Rear half of the cover round a delivery robot's base. Technicians take it off rearward to change the battery. Heights from the floor, angles from straight behind, mm.
- Meets the front half on the plane through the wheel axles and continues its outline: radius 231 from 32 to 92 high, 246 from 182 to 233.
- Screws to three M4 nuts at radius 228, 72 high, at 0° and ±64°.
- Its top fits between a shelf (radius 226, top at 237) and a ring at 240. Posts 7.1 thick join these at radius 218, ±22° and ±52°.
- A brake key at each end of the axle line, 20 high, rides with its middle between 78 and 95 and must stay reachable.
- Charging contacts, 14 across, at ±24, 210 high.
- A switch and a socket, 25 and 19 across and 40 apart, 207 high, centred at radius 236, 37° to the right, and facing that way.
- Mopped floors, disinfectant; 2,000 a year.

The part must leave rearward, and a half shell also leaves its mould that way. The grooves and steps of the outline then run along the opening direction and are no undercuts. ABS with a 3 mm wall, painted, suits wiping.

To save screws at the top, four forked lugs slide over the shelf's edge and round the posts. Their notches narrow to 8.3 mm for 7.1 mm posts. They lie in the 3 mm between shelf and ring, and hold the upper edge both up and down. Three M4 screws low down then suffice.

Half of each key opening is a notch in the seam, from 67 to 107 high, so the skirt comes off without touching the keys. The contacts get 16 mm holes, and switch and socket share one opening of 62 × 30 mm, all moulded along the draw. Two of the three screw holes point away from the draw, so all three are drilled in a jig.

The model, in build123d:

```python
"""Rear skirt, drawn turned half round: z = 0 is the floor, and straight behind is -y. Foot and panel bearings count from the robot's front."""

import functools
import math
from build123d import *

SIDES = (-1, 1)
ON_FLOOR = (Align.CENTER, Align.CENTER, Align.MIN)
CLEAR = {3: 3.4, 4: 4.5, 5: 5.5, 6: 6.6, 8: 9}  # ISO 273 medium
WALL = 3
SEAM = 0.3
SKIRT_R, BAND_R, RING_Z = 231, 246, 240
SKIRT_TOP = RING_Z - SEAM  # each half slides out from under the light ring
SKIRT = [(SKIRT_R, 32), (SKIRT_R, 92, 2), (243, 99, 4), (243, 105, 4), (238, 113, 8), (238, 150, 8), (242, 157, 6),
         (242, 170, 10), (BAND_R, 182, 10), (BAND_R, 233, 8), (239, SKIRT_TOP, 4), (231, SKIRT_TOP)]
FRONT_HEM = 62  # the front half ends above the bumper, and slides off over it
SLOT_FLOOR, SLOT_ROOF, SLOT_DRAFT = 164, 189, 1
SLOT_PLAN = [(62, -128), (270, -54), (270, -270)]  # leaves the lidar 220 degrees
LIDAR_GAP_W, LIDAR_GAP_R = 132, 208
POD_R, POD_HALF, POD_Z, POD_SEAM = 238, 197, (68, 98), (91.5, 92.5)
RED_X, RED_Z = (124, 186), (72, 90)
SONAR_BEARINGS, SONAR_Z, SONAR_PITCH, SONAR_HOLE = (-38, 0, 38), 211, 26, 14
RIM_SCREW_R, RIM_BEARINGS, RIM_POST_D = 218, (22, 52), 7.1
FOOT_BEARINGS, FOOT_SCREW_Z = (-116, -64, 64, 116, 180), 72
PANEL_BEARING = -143
PANEL_Z = 207
DOCK_X = 24
DOCK_Z = 210
DOCK_D = 14
KEY_NOTCH_HALF, KEY_NOTCH_Z = 17, (67, 107)  # in the seam of the halves, round each brake's release key
PLATE_R = 226
SHELF_TOP = RING_Z - WALL


def outline(corners, plane=Plane.XY):
    """A closed sketch through the corners, each rounded by its radius."""
    with BuildSketch(plane) as sketch:
        Polygon(*[c[:2] for c in corners], align=None)
        for c in corners:
            if len(c) > 2 and c[2] > 0:
                fillet(sketch.vertices().sort_by_distance((c[0], c[1], 0))[0], c[2])
    return sketch.sketch


def parallel(corners, d):
    """The line that runs d to the left of an open row of corners."""
    ways = [Vector(b[0] - a[0], b[1] - a[1]).normalized() for a, b in zip(corners, corners[1:])]
    out = []
    for c, a, b in zip(corners, ways[:1] + ways, ways + ways[-1:]):
        shift = Vector(-a.Y - b.Y, a.X + b.X) * (d / (1 + a.dot(b)))
        radius = c[2] - math.copysign(1, a.cross(b).Z) * d if len(c) > 2 else 0
        out.append((c[0] + shift.X, c[1] + shift.Y, radius))
    return out


def both_sides(half):
    return list(half) + [(-c[0], *c[1:]) for c in half[::-1]]


def turned(corners):
    """A body of revolution about z, from corners (r, z)."""
    with BuildPart() as p:
        revolve(outline(corners, Plane.XZ), Axis.Z)
    return p.part


def polar(r, bearing):
    return r * math.sin(math.radians(bearing)), -r * math.cos(math.radians(bearing))


def facing(point, way):
    """A place whose z looks along way."""
    return Plane(origin=point, x_dir=AFT if way[0] else ACROSS, z_dir=way).location


DOWN = (0, 0, -1)
FORE = (0, -1, 0)
AFT = (0, 1, 0)
ACROSS = (1, 0, 0)


@functools.cache
def skirt_body(inset, pod=False):
    """The skirt's outer body, or what lies inset under its surface, open above and below."""
    line = parallel(SKIRT, inset)
    low, high = SKIRT[0][1] - 10 * bool(inset), SKIRT_TOP + 10 * bool(inset)
    ends = [(line[-1][0], SKIRT_TOP - 0.6 * inset), (line[-1][0], high)] if inset else line[-1:]
    with BuildPart() as p:
        add(turned([(0, low), (line[0][0], low), *line[1:-1], *ends, (0, high)]))
        if pod:
            add(sensor_pod(inset))
    return p.part


def sensor_pod(inset):
    """The raised panel low on the front that carries the red windows."""
    with BuildPart() as p:
        add(turned([(220, POD_Z[0] - 4 + inset), (POD_R - inset, POD_Z[0] + inset), (POD_R - inset, POD_Z[1] + inset), (220, POD_Z[1] + inset)]))
        extrude(outline(both_sides([(POD_HALF - inset - 8, -250), (POD_HALF - inset + 3, -80)])), amount=SKIRT_TOP, mode=Mode.INTERSECT)
    return p.part


def lidar_slot(grow=0):
    """The wedge that the lidar looks through."""
    rise = math.tan(math.radians(SLOT_DRAFT))
    with BuildPart() as p:
        extrude(outline(both_sides([(x, y + grow) for x, y in SLOT_PLAN])), amount=SKIRT_TOP)
        side = [(y, SLOT_FLOOR - grow + (y + 245) * rise) for y in (-280, 0)] + [(y, SLOT_ROOF + grow - (y + 245) * rise) for y in (0, -280)]
        extrude(outline(side, Plane.YZ), amount=300, both=True, mode=Mode.INTERSECT)
    return p.part


def lidar_gap():
    """The opening in the slot's floor and back wall in which the lidar stands."""
    with BuildPart() as p:
        extrude(outline(both_sides([(LIDAR_GAP_W / 2, -220), (LIDAR_GAP_W / 2 + 2, -110)]), Plane.XY.offset(SLOT_FLOOR - 10)), amount=SLOT_ROOF - SLOT_FLOOR + 7.5)
        Cylinder(LIDAR_GAP_R, SKIRT_TOP, align=ON_FLOOR, mode=Mode.INTERSECT)
    return p.part


def rim_lugs(drop=0):
    """Four forks of a skirt half that slide over the shelf and round the light ring's standoffs, drafted underneath"""
    notch = RIM_POST_D / 2 + 0.6
    fork = outline(both_sides([(12, -50), (9.5, 5, 2), (notch + 0.7, 5, 2), (notch, -notch, 4)]))
    with BuildPart() as p:
        for x, y in [polar(RIM_SCREW_R, b) for b in RIM_BEARINGS]:
            lug = extrude(Pos(x, y, SKIRT_TOP) * fork, amount=3 * WALL, dir=DOWN, mode=Mode.PRIVATE)
            shelf_edge = -math.sqrt(PLATE_R ** 2 - (x - 11) ** 2)
            add(split(lug, bisect_by=Plane(Pos(0, shelf_edge, SHELF_TOP - drop) * Rot(0.6, 0, 0)), mode=Mode.PRIVATE))
        mirror(about=Plane.YZ)
        add(skirt_body(WALL / 3) + Cylinder(SKIRT[-2][0] - 2, SKIRT_TOP, align=ON_FLOOR, mode=Mode.PRIVATE), mode=Mode.INTERSECT)
    return p.part


RED_WINDOWS = [Pos(0, 0, sum(RED_Z) / 2) * Rot(0, turn, 0) for turn in (180, 0)]


def red_opening(wider=0, higher=0):
    """The outline of a red window, drafted toward the front. Its origin is level with its middle."""
    with BuildPart() as p:
        with BuildSketch(Plane.XZ.offset(125)):
            with Locations((sum(RED_X) / 2, 0)):
                RectangleRounded(RED_X[1] - RED_X[0] + 1 + wider, RED_Z[1] - RED_Z[0] + 1 + higher, 3 + higher / 2)
        extrude(amount=85, taper=0.6)
    return p.part


def key_notch():
    """The opening at each side in which a release key rides up and down with its wheel, drafted from the seam"""
    low, high = KEY_NOTCH_Z
    with BuildPart() as p:
        extrude(outline([(0, low - 0.3), (0, high + 0.3), (-KEY_NOTCH_HALF, high, 10), (-KEY_NOTCH_HALF, low, 10)], Plane.YZ), amount=BAND_R + 4, both=True)
    return p.part


def skirt_half(front):
    """A half of the skirt as it leaves the mould, lying toward -y."""
    with BuildPart() as room:
        add(skirt_body(WALL, front))
        if front:
            add(lidar_slot(WALL), mode=Mode.SUBTRACT)
    with BuildPart() as p:
        add(skirt_body(0, front))
        if front:
            add(lidar_slot(), mode=Mode.SUBTRACT)
            add(lidar_gap(), mode=Mode.SUBTRACT)
        add(room.part, mode=Mode.SUBTRACT)
        split(bisect_by=Plane.XZ.offset(SEAM), keep=Keep.TOP)
        add(key_notch(), mode=Mode.SUBTRACT)
        add(rim_lugs())
        if front:
            with Locations(*RED_WINDOWS):
                add(red_opening(), mode=Mode.SUBTRACT)
            add(tube(2 * POD_R - 1.2, 2 * POD_R + 2, *POD_SEAM), mode=Mode.SUBTRACT)
            split(bisect_by=Plane.XY.offset(FRONT_HEM), keep=Keep.TOP)
        else:
            with BuildSketch(Plane.XZ.offset(100)):
                with Locations((-polar(BAND_R - WALL, PANEL_BEARING)[0], PANEL_Z)):
                    RectangleRounded(62, 30, 5)  # switch panel
                with Locations(*[(s * DOCK_X, DOCK_Z) for s in SIDES]):
                    Circle(DOCK_D / 2 + 1)
            extrude(amount=160, mode=Mode.SUBTRACT)
    return p.part


def skirt_holes(front):
    """Place and diameter of each hole that is drilled in a skirt half."""
    holes = [(Rot(0, 0, b if front else b - 180) * facing((0, -SKIRT_R, FOOT_SCREW_Z), FORE), CLEAR[4]) for b in FOOT_BEARINGS if (abs(b) < 90) == front]
    if front:
        holes += [(Rot(0, 0, b) * facing((s * SONAR_PITCH / 2, -BAND_R, SONAR_Z), FORE), SONAR_HOLE) for b in SONAR_BEARINGS for s in SIDES]
    return holes


def tube(bore, outside, low, high):
    return turned([(bore / 2, low), (outside / 2, low), (outside / 2, high), (bore / 2, high)])


shell = skirt_half(False)
holes = skirt_holes(False)
depth = 7

with BuildPart() as p:
    add(shell)
    for d in {d for _, d in holes}:
        with Locations(*[place for place, size in holes if size == d]):
            Hole(d / 2, depth)

result = p.part
```
